This is the front half of the belt round a delivery robot's base, between a lower skirt and a flat top cover. Heights are from the floor; y runs forward from the base's centre. The base outline is 500 x 560 mm, with R120 corners and ends bowed R1100.
- The skirt's top is at 150 mm, 6.5 mm inside that outline.
- The 3 mm top cover's edge runs 16 mm inside it. It seals on foam tape, 6 x 2 mm, to be squeezed by 30%. Spills must run off outside.
- Four M4 standoffs end at height 243, at x ±150, y 240 and x ±222, y 135. The cover's screws go down into them.
- A matching rear half meets it at y 0.
- A camera of 90 x 25 mm looks out, with the middle of its front at y 265, height 174, tilted 20° down.
- It gets knocks from totes and shoes. 2,000 a year.

The tape and the standoffs settle the top edge. A ledge 3 mm thick rests on the standoffs, with its top at 246 mm. On it, a pad at each screw stands 1.4 mm high, so tightening stops exactly when the 2 mm tape beside it is squeezed by 30%. The cover then ends at 250.4 mm, 0.4 mm above the band's rim, and liquid runs over the edge.

Pads at the standoffs alone would miss the squeeze between them. The front two are 300 mm apart, and even soft tape, at 14 kPa, pushes up with 0.08 N/mm. That would bow a 50 mm wide strip of the 3 mm ABS cover by 7 mm, so the cover would rise the whole 0.6 mm and the tape would go slack. So the ledge has ten more such pads, inside the tape, which leave at most 70 mm from screw to screw. The bow falls with the fourth power of that length, to 0.02 mm.

Each of the ten takes a brass M3 insert 4 mm long, set in with heat, flush with the pad's top. Pad and ledge are 4.4 mm thick together, so nothing hangs below the ledge, and the band can slide on over the standoffs. The cover's designer is asked for ten 3.4 mm holes to match, for M3 x 8 screws, and for a sealing washer under every screw head, because the holes lie inside the tape.

ABS, injection moulded with 3 mm walls, takes knocks and needs no paint. The outside slopes from 7.5 mm inside the base outline at the foot to 11.5 mm at the top, which gives the tool its draft. The ledge's inside corners have only 0.8 mm radius, because more plastic there would sink the visible face.

The camera's window, 92 x 27 mm, faces sideways to the draw, so a side core forms it; it widens outward for that core. The seam face has draft too, 0.6°, so the gap to the rear half grows from 0.5 mm at the foot to 2.6 mm at the rim. Left open, it would let liquid at the cover's edge drop inside. So a strip of closed-cell foam 3.5 mm thick, cut to the outline of ledge and rim, is stuck to both their ends on this half. The rear half squeezes it to 2.5 mm, which closes each gap there.

The model, in CadQuery:

```python
"""Front band."""

import math
import cadquery as cq

CLEAR = {3: 3.4, 4: 4.5, 5: 5.5, 6: 6.6}  # ISO 273 medium clearance holes
SEAM, DRAFT = 1, 1
TEE_R = 0.8  # inside corners of mouldings have half the wall, but only this on a face that shows or where a floor or ledge would sink it
LEANS = math.tan(math.radians(DRAFT))
BASE_W, BASE_CORNER, BASE_BOW, COVER_WALL = 500, 120, 1100, 3
BASE_L = 560
BAND_ROWS = [(151, 7.5), (200, 9), (250, 11.5)]
BAND_TOP = BAND_ROWS[-1][0]
BAND_FLANGE = 23
BAND_RIM = 15.5
EAR_R = 16
COVER_SCREWS = [(150, 240), (222, 135)]  # in each quarter
SEAL_SCREWS = [(30, 251), (90, 248), (206, 203), (222, 75), (222, 15)]  # between them, so that the cover can't bow off the gasket
INSERT_HOLE = 4  # for M3 x 4 inserts, set in with heat
LEDGE_Z = 246
GASKET = (6, 2)
GASKET_SQUEEZE = 0.6
COVER_Z = LEDGE_Z + GASKET[1] - GASKET_SQUEEZE  # the covers stand proud of the band's rim, so spills run off outside
WELL_D = 9
DEPTH_CAMERA = (90, 25, 25)
CAMERA_WINDOW = (DEPTH_CAMERA[0] + 2 * SEAM, DEPTH_CAMERA[2] + 2 * SEAM, 11)
FLOOR_CAMERA_Y = 265
FLOOR_CAMERA_Z = 174


def both_sides(points):
    return [(s * x, y) for s in (-1, 1) for x, y in points]


def plan(z, inset=0):
    """Straight sides, bowed ends and round corners, all tangent."""
    cx, centre = BASE_W / 2 - BASE_CORNER, BASE_L / 2 - BASE_BOW
    turn = math.acos(cx / (BASE_BOW - BASE_CORNER))
    cy = centre + math.sqrt((BASE_BOW - BASE_CORNER) ** 2 - cx ** 2)
    r = BASE_CORNER - inset
    side, tip = BASE_W / 2 - inset, BASE_L / 2 - inset
    mx, my = cx + r * math.cos(turn / 2), cy + r * math.sin(turn / 2)
    ex, ey = cx + r * math.cos(turn), cy + r * math.sin(turn)
    return (
        cq.Workplane("XY", origin=(0, 0, z))
        .moveTo(side, -cy)
        .lineTo(side, cy)
        .threePointArc((mx, my), (ex, ey))
        .threePointArc((0, tip), (-ex, ey))
        .threePointArc((-mx, my), (-side, cy))
        .lineTo(-side, -cy)
        .threePointArc((-mx, -my), (-ex, -ey))
        .threePointArc((0, -tip), (ex, -ey))
        .threePointArc((mx, -my), (side, -cy))
        .close()
    )


def stack(rows, wall=0):
    """The solid through rows of (height, inset), or the room inside its wall."""
    wires = [plan(z, inset + wall).val() for z, inset in rows]
    return cq.Workplane(obj=cq.Solid.makeLoft(wires, len(rows) == 2))


def discs(points, z, diameter, depth):
    """Upright cylinders that hang down from z."""
    return cq.Workplane("XY", origin=(0, 0, z)).pushPoints(points).circle(diameter / 2).extrude(-depth)


def front_half():
    """The room in front of the seam, where a half cover ends; the face has draft."""
    low, high = BAND_ROWS[0][0] - 10, BAND_TOP + 10
    seam = [(SEAM / 4 + 0.6 * LEANS * (z - BAND_ROWS[0][0]), z) for z in (low, high)]
    return (
        cq.Workplane("YZ")
        .polyline([*seam, (BASE_L, high), (BASE_L, low)])
        .close()
        .extrude(BASE_W, both=True)
    )


def band_room(wall):
    return stack([(BAND_ROWS[0][0] - wall, BAND_ROWS[0][1]), BAND_ROWS[1], (LEDGE_Z - wall, BAND_ROWS[2][1] - 0.4)], wall)


def band_window():
    """The floor camera's opening, which a side core forms."""
    w, h, r = CAMERA_WINDOW
    grow = 0.4
    inner = cq.Sketch().rect(w, h).vertices().fillet(r).reset()
    outer = cq.Sketch().rect(w + 2 * grow, h + 2 * grow).vertices().fillet(r + grow).reset()
    depth = BASE_L / 2 - (FLOOR_CAMERA_Y - 1)
    return (
        cq.Workplane("XZ", origin=(0, BASE_L / 2, FLOOR_CAMERA_Z))
        .placeSketch(outer, inner.moved(cq.Location(cq.Vector(0, 0, depth))))
        .loft(ruled=True)
    )


cover_screws, seal_screws = both_sides(COVER_SCREWS), both_sides(SEAL_SCREWS)

band = stack(BAND_ROWS).edges(">Z").fillet(2.5)
band = band.cut(band_room(COVER_WALL).edges(">Z").fillet(TEE_R))

# rebate for the top cover
rebate = stack([(LEDGE_Z, BAND_RIM), (BAND_TOP + 1, BAND_RIM - 0.5)])
band = band.cut(rebate.edges("<Z").fillet(TEE_R))

# ledge with an ear round each screw
opening = plan(LEDGE_Z, BAND_FLANGE).extrude(-COVER_WALL)
ears = discs(cover_screws + seal_screws, LEDGE_Z + 1, 2 * (EAR_R - 3), COVER_WALL + 2)
band = band.cut(opening.cut(ears))

# pads that set the gasket's squeeze
band = band.union(discs(cover_screws, COVER_Z, WELL_D, COVER_Z - LEDGE_Z))
band = band.cut(discs(cover_screws, COVER_Z, CLEAR[4], 2 * COVER_WALL))

# pads with inserts; nothing hangs below the ledge, which slides over the standoffs
band = band.union(discs(seal_screws, COVER_Z, WELL_D, COVER_Z - LEDGE_Z))
band = band.cut(discs(seal_screws, COVER_Z, INSERT_HOLE, 2 * COVER_WALL))

band = band.intersect(front_half())  # foam on the ends of ledge and rim closes the gap
band = band.cut(band_window())

result = band
```
